- Joins a drone's folding outer arm to its hinge, and completes a split thread that a sleeve screws over.
- Datum: arm axis is x; pivot axis upright at x 0, y 22; mm.
- Arm tube: 35 diameter, from x 8.5. M3 threads inside it at x 14 and 42, facing +y.
- Hinge fork: 30.4 between its ears, M6 bolt. The flange that carries it ends at x 7.
- Fixed cradle: the same round, below y 5. Right-hand thread 43 over crests, 41 at root, 5 pitch, ending at x 39. A groove's middle lies 50° from +y toward +z at x 18. Then a 3° cone from 40.8 diameter, to x 59.
- Sleeve: when locked, begins at x 17; as the cone wears, it may travel 4 further toward the hinge.
- Thrust: 115 N upward at x 357; proof 1.5 times that.
- Outdoors; 18,000 a year.

Knuckle, thread segment and tube seat have to keep their places relative to each other, so they are moulded as one piece in glass-filled nylon.

The knuckle is 14 mm in diameter and 30 mm high, which leaves 0.2 mm at each ear. Its hole is moulded small and finished to 6.1 mm in a jig, as a drafted hole would let the arm rock. The seat has a 35.1 mm bore, with room for a thin glue line, and two countersunk M3 screws back up the bond.

The edges stop at y 5.1, only 0.1 mm from the cradle's lips. Under thrust they meet, and the open cradle can't twist round the tube. Thread and cone continue the cradle's. The ridges end in points at the seams, so the sleeve's thread is led across instead of catching.

The part in CadQuery (millimetres):

```python
"""Hinge leaf."""

import math
import cadquery as cq

PIVOT_Y = 22  # beside the arm's axis
LEAST_DRAFT = 0.6  # the neck as moulded
THREAD_START, THREAD_FLANK = 50, 30  # the angle round the axis at which every helix begins; the lean of its flanks
FLANGE_TO = 7
FLANGE_H = 22
KNUCKLE_R = 7
KNUCKLE_H = 15
PIVOT_BORE = 6.1
THREAD_D, THREAD_ROOT, THREAD_PITCH, THREAD_FROM, THREAD_TO = 43, 41, 5, 17, 39
THREAD_POINT = (5, 1.6)
CONE_ROOT, CONE_ANGLE, STUB_TO, CRADLE_LIP = 40.8, 3, 59, 5
LEAF_EDGE = CRADLE_LIP + 0.1  # the leaf's edges bear on the cradle's lips, so that thrust can't twist the open cradle round the tube
TUBE_D = 35
TUBE_FROM = 7.5
LEAF_SCREWS, LEAF_SCREW_Y = (14, 42), 19.8
LEAF_SINK = 6.8 + THREAD_D - 2 * LEAF_SCREW_Y  # the countersink at the thread's crest
LEAF_NECK = [(0, 18), (12.8, 13.6), (12.8, 18.6), (5, 23.6)]


def lean(height, angle):
    return abs(height) * math.tan(math.radians(angle))


def inset(outline, by):
    """An anticlockwise outline with every side moved inward."""
    moved = []
    for before, corner, after in zip([outline[-1], *outline], outline, [*outline[1:], outline[0]]):
        a, b = (cq.Vector(p[1] - q[1], q[0] - p[0]).normalized() for p, q in ((before, corner), (corner, after)))
        point = cq.Vector(*corner) + (a + b) * (by / (1 + a.dot(b)))
        moved.append((point.x, point.y))
    return moved


def drafted(outline, *levels, on=cq.Plane.named("XY")):
    """A flat-sided loft of one outline through levels (height, inset)."""
    rings = [[on.toWorldCoords((x, y, z)) for x, y in inset(outline, by)] for z, by in sorted(levels)]
    sides = [(low[k - 1], low[k], high[k], high[k - 1]) for low, high in zip(rings, rings[1:]) for k in range(len(outline))]
    faces = [cq.Face.makeFromWires(cq.Wire.makePolygon(corners, close=True)) for corners in (rings[0][::-1], *sides, rings[-1])]
    return cq.Solid.makeSolid(cq.Shell.makeShell(faces))


def cone_d(x):
    return CONE_ROOT - 2 * lean(x - THREAD_TO, CONE_ANGLE)


def groove_flares(angle, start):
    """Widen each groove toward a seam of cradle and leaf, so that the ridges end in points and lead the sleeve's thread across it."""
    run, half = THREAD_POINT
    first = start + THREAD_PITCH * ((angle - THREAD_START) % 360) / 360
    outward = (math.cos(math.radians(angle)), math.sin(math.radians(angle)), 0)
    planes = [cq.Plane((0, 0, first + turn * THREAD_PITCH), (0, 0, 1), outward) for turn in range(5) if first + turn * THREAD_PITCH < THREAD_TO + 1]
    return [drafted([(half, 0), (0, run), (-half, 0), (0, -run)], (THREAD_ROOT / 2 - 0.1, 0), (THREAD_D / 2 + 0.3, -lean(1.4, THREAD_FLANK)), on=plane) for plane in planes]


def threaded_barrel():
    """The round that cradle and leaf make together: a right-hand trapezoid thread, then the clamping cone."""
    crest, root, start = THREAD_D / 2 + 0.3, THREAD_ROOT / 2, THREAD_FROM + 1
    groove = (
        cq.Workplane("XZ")
        .polyline([(root, -0.6), (crest, -1.4), (crest, 1.4), (root, 0.6)])
        .close()
        .sweep(cq.Wire.makeHelix(THREAD_PITCH, THREAD_PITCH, root), isFrenet=True)
        .val()
    )
    barrel = (
        cq.Workplane("XZ")
        .polyline([
            (0, FLANGE_TO - 1),
            (THREAD_D / 2, FLANGE_TO - 1),
            (THREAD_D / 2, THREAD_TO - 1),
            (CONE_ROOT / 2, THREAD_TO),
            (cone_d(STUB_TO - 0.5) / 2, STUB_TO - 0.5),
            ((cone_d(STUB_TO) - 1) / 2, STUB_TO),
            (0, STUB_TO),
        ])
        .close()
        .revolve(360, (0, 0), (0, 1))
    )
    for turn in range(5):
        barrel = barrel.cut(groove.moved(cq.Location((0, 0, start + turn * THREAD_PITCH), (0, 0, 1), THREAD_START)))
    for side in (1, -1):
        for flare in groove_flares(side * math.degrees(math.acos(CRADLE_LIP / root)), start):
            barrel = barrel.cut(flare)
    return cq.Workplane(obj=barrel.val().moved(cq.Location(cq.Plane.named("YZ"))))


bounds = cq.Workplane(origin=(TUBE_FROM, LEAF_EDGE, 0)).box(
    STUB_TO + 1 - TUBE_FROM, 30 - LEAF_EDGE, 2 * FLANGE_H, centered=(False, False, True)
)
knuckle = (
    cq.Workplane("XZ", origin=(0, PIVOT_Y, 0))
    .polyline([
        (0, -KNUCKLE_H),
        (KNUCKLE_R - 0.15, -KNUCKLE_H),
        (KNUCKLE_R, 0),
        (KNUCKLE_R - 0.15, KNUCKLE_H),
        (0, KNUCKLE_H),
    ])
    .close()
    .revolve(360, (0, 0), (0, 1))
)
neck_lean = lean(KNUCKLE_H, LEAST_DRAFT)
neck = drafted(LEAF_NECK, (-KNUCKLE_H, neck_lean), (0, 0), (KNUCKLE_H, neck_lean))
tube = cq.Workplane("YZ", origin=(TUBE_FROM - 0.1, 0, 0)).circle((TUBE_D + 0.1) / 2).extrude(STUB_TO + 1 - (TUBE_FROM - 0.1))
pivot_hole = cq.Workplane(origin=(0, PIVOT_Y, 0)).cylinder(60, PIVOT_BORE / 2)

leaf = threaded_barrel().intersect(bounds).union(knuckle).union(neck).cut(tube).cut(pivot_hole)

sink_top = THREAD_D / 2 - LEAF_SCREW_Y + 0.5
for x in LEAF_SCREWS:
    screw = (
        cq.Workplane("ZY", origin=(x, LEAF_SCREW_Y, 0))
        .polyline([(0, -8), (1.6, -8), (1.6, -1.8), ((LEAF_SINK + 1) / 2, sink_top), (0, sink_top)])
        .close()
        .revolve(360, (0, 0), (0, 1))
    )
    leaf = leaf.cut(screw)

result = leaf
```
